A battery light made to look like a wall switch plate needs its visible front border, which also holds the clear lens in place. Measure from the joint with the rear housing, on the centre line. The housing there is 76 x 114 mm with 4 mm corners, and has a lip 0.9 mm thick and 1.2 mm high, set in 1.1 mm from the outline. Four 2.2 mm thread-forming screws come up through it at (±31.7, ±50.7) and reach 6.5 mm past the joint. The lens has a 60 x 98 mm flange whose upper face lies at 12 mm; its raised middle, 56.6 x 94.6 mm, ends at 13.5 mm and should finish flush. A reflector, propped on the housing, backs the flange at 10.8 mm. The light is used indoors and handled often, and 300,000 are needed a year.

The border is what the buyer sees, so it is moulded in white ABS in a polished cavity, with 2 mm side walls and 1 degree of draft. The skirt rises 9.5 mm, then slopes in to a narrow flat rim round the window, like a switch plate.

The 57 x 95 mm window leaves 0.2 mm round the lens. Its 1.5 mm thick edge covers 1.5 mm of the flange on every side, so the lens is trapped against the reflector without fasteners of its own.

Four bosses hang inside for the screws, with 1.8 mm pilot holes 9.5 mm deep, 3 mm more than the screws use. The bosses are only 4.7 mm across, to limit sink marks on the sloping face, and 1.2 mm ribs tie them to the walls. A rebate 1.4 mm deep laps over the housing's lip with 0.2 mm of play and hides the joint.

The model, in FreeCAD:

```python
"""Frame."""

import math

import FreeCAD as App
import Part
from FreeCAD import Vector

WIDTH, LENGTH, DEPTH, CORNER = 76, 114, 20, 4
SEAM, SHOULDER, RIM = 6.5, 16, 1.5  # heights of the seam and of the border's foot; flat round the window
SHOULDER_R = 1.2
RIM_R = 2
WINDOW_W, WINDOW_L, WINDOW_R = 57, 95, 1.2
WALL, FLOOR, THIN, RIB = 2, 1.5, 1.2, 1
DRAFT = 1
RIB_DRAFT = 0.6
PLAY = 0.2
LIP_T, LIP_H = 0.9, 1.2  # lap in the seam
PILOT = 1.8
PILOT_L = 9.5
BOSS_D = 4.7
SCREW_X, SCREW_Y = 31.7, 50.7


def four(x, y):
    return [(x, y), (-x, -y), (x, -y), (-x, y)]


def inset(by):
    """Width, length and corner radius of the case, so far inside its outline."""
    return WIDTH - 2 * by, LENGTH - 2 * by, CORNER - by


def flange(by):
    """Width, length and corner radius of the window, so far outside its outline."""
    return WINDOW_W + 2 * by, WINDOW_L + 2 * by, WINDOW_R + by


def rounded(w, l, r, z):
    x, y = w / 2 - r, l / 2 - r
    centres = [(x, y), (-x, y), (-x, -y), (x, -y)]
    arcs = [
        Part.makeCircle(r, Vector(cx, cy, z), Vector(0, 0, 1), 90 * i, 90 * (i + 1))
        for i, (cx, cy) in enumerate(centres)
    ]
    edges = []
    for arc, following in zip(arcs, arcs[1:] + arcs[:1]):
        side = Part.makeLine(arc.Vertexes[-1].Point, following.Vertexes[0].Point)
        edges += [arc, side]
    return Part.Wire(edges)


def rectangle(x, y, w, l, z):
    corners = [(-w, -l), (w, -l), (w, l), (-w, l), (-w, -l)]
    return Part.makePolygon([Vector(x + dx / 2, y + dy / 2, z) for dx, dy in corners])


def level(piece, z):
    """The edges of a piece that lie at this height."""
    return [e for e in piece.Edges if abs(e.CenterOfMass.z - z) < 0.01]


def block(by, height):
    """A drafted pad on the seam, so far inside the outline of the case."""
    lower = rounded(*inset(by), 0)
    upper = rounded(*inset(by + height * math.tan(math.radians(DRAFT))), height)
    return Part.makeLoft([lower, upper], True, True)


def hood(by, foot, rim, height):
    """A drafted skirt up to the foot, then a slope to the rim round the window."""
    lower = rounded(*inset(by + foot * math.tan(math.radians(DRAFT))), foot)
    upper = rounded(*flange(rim), height)
    slope = Part.makeLoft([lower, upper], True, False)
    return block(by, foot).fuse(slope)


shoulder, top, rebate = SHOULDER - SEAM, DEPTH - SEAM, LIP_H + PLAY
knee = shoulder - WALL / 2


def rib(x, y, w, l):
    """A drafted rib from the top down to the rebate."""
    slim = 2 * (top - rebate) * math.tan(math.radians(RIB_DRAFT))
    foot = rectangle(x, y, w - slim, l - slim, rebate)
    return Part.makeLoft([foot, rectangle(x, y, w, l, top)], True, True)


# skirt and sloping border
frame = hood(0, shoulder, RIM, top)
frame = frame.makeFillet(RIM_R, level(frame, top))
frame = frame.makeFillet(SHOULDER_R, level(frame, shoulder))

# hollow, with a seat for the lens, a rebate, and four bosses tied to the walls
room = hood(WALL, knee, RIM + PLAY, top - FLOOR)
room = room.makeFillet(RIB, level(room, knee))
room = room.fuse(block(WALL - LIP_T - PLAY, rebate))

slope = math.tan(math.radians(RIB_DRAFT))
bosses = [
    Part.makeCone(BOSS_D / 2 - top * slope, BOSS_D / 2, top, Vector(x, y, 0))
    for x, y in four(SCREW_X, SCREW_Y)
]
side_ribs = [rib(x, y, BOSS_D, THIN) for x, y in four(SCREW_X + BOSS_D / 2, SCREW_Y)]
end_ribs = [rib(x, y, THIN, BOSS_D) for x, y in four(SCREW_X, SCREW_Y + BOSS_D / 2)]
room = room.cut(bosses).cut(side_ribs).cut(end_ribs)

pilots = [
    Part.makeCone(PILOT / 2, PILOT / 2 - PILOT_L * slope, PILOT_L, Vector(x, y, 0))
    for x, y in four(SCREW_X, SCREW_Y)
]
window = Part.Face(rounded(WINDOW_W, WINDOW_L, WINDOW_R, top - FLOOR)).extrude(Vector(0, 0, FLOOR))

result = frame.cut(room).cut(pilots).cut(window).removeSplitter()
Part.show(result)
```
